- Job: the seat on which a robot arm stands, on top of a welded column.
- Datum: column axis; x along the column's 150 mm side, y along its 200 mm side.
- Above: the arm's foot, a ring 198 mm inside and 252 mm outside. Four M12 screws on a 230 mm circle at 45° reach 18 mm below the seat. Two 8 mm dowels at y = ±113 mm stand 10 mm up. The foot is hollow, with 60 mm of free height.
- Below: a head plate with a 70 mm hole and six M12 threads on a 116 mm circle, the first at 30°. Two 8 mm dowels at x = ±58 mm stand 10 mm up from it.
- Load: 1,240 Nm of tipping, 1,150 Nm of twist.
- The arm must stand flat, and come off and go back to the same place.
- 150 a year.

A flat seat on the column itself would mean milling a weldment 900 mm tall. A separate plate is easily clamped, so I machine this one alone and bolt it on.

It is laser-cut from S235 as a 252 mm disc with a 70 mm hole. On top, only the ring under the arm's foot is milled, down to 20 mm. The middle, 190 mm across, stays 5 mm higher and clears the foot by 4 mm all round. The 20 mm hold the arm's 18 mm of thread.

The six fixing screws stand inside the hollow foot, so the arm covers them. At worst, tipping makes one of the arm's screws pull 5.4 kN, 61 mm from the nearest fixing screw. That bends the plate with about 35 MPa.

Underneath, one dowel fits a round hole and the other a slot 2 mm longer, so the pins' distance need not agree exactly. The arm's own dowels are pressed into 7.98 mm holes. Four 6.6 mm holes on a 144 mm circle also pass through.

The part in build123d (millimetres):

```python
"""Column top."""

import math
from functools import cache
from build123d import *

FOOT_R = 126
FOOT_BOLT_R = 115
FOOT_DOWEL_R = 113
CLEAR = {3: 3.4, 4: 4.5, 5: 5.5, 6: 6.6, 8: 9, 10: 11, 12: 13.5, 16: 17.5}
DOWEL_SEAT, DOWEL_SLOT = (4.01, 0.5, 12), 2  # radius, lead-in, depth
FLIP = Rot(180, 0, 0)


def chamfered(points):
    """An outline whose corners (a, b, chamfer) are broken."""
    out = []
    for before, point, after in zip(points[-1:] + points[:-1], points, points[1:] + points[:1]):
        if len(point) == 2:
            out.append(point)
            continue
        for other in (before, after):
            share = point[2] / math.dist(point[:2], other[:2])
            out.append((point[0] + (other[0] - point[0]) * share, point[1] + (other[1] - point[1]) * share))
    return out


def half_section(points):
    """The sketch (radius, z) of a round piece."""
    return Face(Wire.make_polygon([(r, 0, z) for r, z in chamfered(points)]))


def outline(points, plane=Plane.XY):
    return Face(Wire.make_polygon([plane.from_local_coords(p) for p in chamfered(points)]))


def mirrored(half):
    return half + [(-a, *rest) for a, *rest in half[::-1]]


def round_body(points):
    return Solid.revolve(half_section(points), 360, Axis.Z)


def circle_of(radius, count, z=0, start=0.5, flip=False):
    """Places on a bolt circle; start is in pitches."""
    return [Rot(0, 0, 360 * (k + start) / count) * Pos(radius, 0, z) * (FLIP if flip else Pos()) for k in range(count)]


def bore(diameter, depth):
    return round_body([(0, 0), (diameter / 2, 0), (diameter / 2, -depth), (0, -depth)])


def dowel_seat(stretch=0):
    """What slips over an 8 mm dowel, below z = 0. The second of a pair is a slot, stretched along x toward the first, so that their distance needn't agree."""
    r, lead_in, depth = DOWEL_SEAT
    half = [(r + lead_in, 0), (r, -lead_in), (r, -depth)]
    end = round_body([(0, 0), *half, (0, -depth)])
    if not stretch:
        return end
    return Solid.extrude(outline(mirrored(half), Plane.YZ.offset(-stretch / 2)), (stretch, 0, 0)) + [Pos(side * stretch / 2) * end for side in (-1, 1)]


def dowel_pair(places):
    """Cuts a hole and a slot into an underside; each place's x runs along the line through both."""
    add([at * FLIP * dowel_seat(stretch) for at, stretch in zip(places, (0, DOWEL_SLOT))], mode=Mode.SUBTRACT)


def holes(cutter, places):
    """Cuts a pattern of holes into the part that is being built."""
    add([place * cutter for place in places], mode=Mode.SUBTRACT)


FOOT_DOWELS = circle_of(FOOT_DOWEL_R, 2)
COLUMN_PLATE_T = 20
TOP_SPIGOT, TOP_CLAMP_R = (95, 5), 72  # the middle of the top plate is left standing when its seat is milled
TOP_BOLT_R, TOP_BOLTS, TOP_HOLE_R = 58, 6, 35  # the top plate is machined by itself, then doweled and bolted to the column's head
TOP_DOWELS = [(-TOP_BOLT_R, 0), (TOP_BOLT_R, 0)]


def at_points(points, z):
    return [Pos(x, y, z) for x, y in points]


@cache
def make_column_top():
    spigot, top = TOP_SPIGOT[0], COLUMN_PLATE_T + TOP_SPIGOT[1]
    with BuildPart() as plate:
        revolve(half_section([(TOP_HOLE_R, 0), (FOOT_R, 0), (FOOT_R, COLUMN_PLATE_T), (spigot, COLUMN_PLATE_T), (spigot, top), (TOP_HOLE_R, top)]), Axis.Z)
        holes(bore(CLEAR[6], top), circle_of(TOP_CLAMP_R, 4, top))
        holes(bore(CLEAR[12], top), circle_of(TOP_BOLT_R, TOP_BOLTS, top))
        dowel_pair(at_points(TOP_DOWELS, 0))
        holes(bore(12, COLUMN_PLATE_T), circle_of(FOOT_BOLT_R, 4, COLUMN_PLATE_T))
        holes(bore(7.98, 10.5), [at * Pos(0, 0, COLUMN_PLATE_T) for at in FOOT_DOWELS])
    return plate.part


result = make_column_top()
```
